Pressure tube for a hand-pumped jack, standing inside its oil reservoir.

Datum: the tube's foot. A piston 41 mm long and 34.7 mm across must travel 480 mm from there. Its cup seal suits a 34.925 mm bore, ends 12 mm above the piston's foot, and goes in from the tube's foot. The foot screws into an iron base, M42 x 1.5, about 13 mm deep, and must seal on a copper ring of 22 mm bore and 40 mm outside diameter. A top nut, also M42 x 1.5, lands on the upper end and covers the last 16.5 mm. The piston stops against this nut. Oil and air above the piston must be free to pass to the reservoir.

Oil pressure reaches 45 MPa. We can't hone long bores. 3,000 a year.

Travel plus piston gives the length, 521 mm. We can't hone that, so I buy honed S355 tube, 44.45 mm outside and 34.925 mm inside with an H8 bore, and only saw, thread and drill it.

The plain wall is 4.76 mm and sees 45 x 34.925/(2 x 4.76) = 165 MPa. The weakest place is the thread root just above the base, where 2.6 mm is left: about 300 MPa against a yield of 355.

Each end is turned to 42 mm for 20 mm and threaded for 17 mm. The bore opens out by 1.4 mm over its last 2 mm, which leads the cup in and leaves a narrow land to bed on the copper.

The vent is a 2 mm hole at 498 mm. The cup never goes above 492 mm, and the nut starts at 504.5 mm, so the nut leaves the hole open and the seal never crosses it. Over the last 23 mm of travel the piston's body stands before the hole, and oil and air then reach it through the gap round the piston, 0.11 mm a side.

The part in CadQuery (millimetres):

```python
"""Cylinder."""

import cadquery as cq

INCH = 25.4
CYL_D, CYL_BORE, CYL_L, CYL_THREAD, CYL_NECK = 1.75 * INCH, 1.375 * INCH, 521, 42, 20  # M42 x 1.5
CYL_VENT, CYL_VENT_Z = 2, CYL_L - 23  # above the cup's highest place; at full stroke the piston meets the nut and the overload valve opens


def turned(*outline):
    """A piece revolved about z from (diameter, z) points."""
    return (
        cq.Workplane("XZ")
        .polyline([(d / 2, z) for d, z in outline])
        .close()
        .revolve(360, (0, 0, 0), (0, 1, 0))
    )


end = [(CYL_BORE, 2), (CYL_BORE + 1.4, 0), (CYL_THREAD - 2, 0), (CYL_THREAD, 1), (CYL_THREAD, CYL_NECK), (CYL_D, CYL_NECK)]
vent = cq.Workplane("YZ", origin=(0, 0, CYL_VENT_Z)).circle(CYL_VENT / 2).extrude(CYL_D / 2)
cylinder = turned(*end, *[(d, CYL_L - z) for d, z in reversed(end)]).cut(vent)

result = cylinder
```
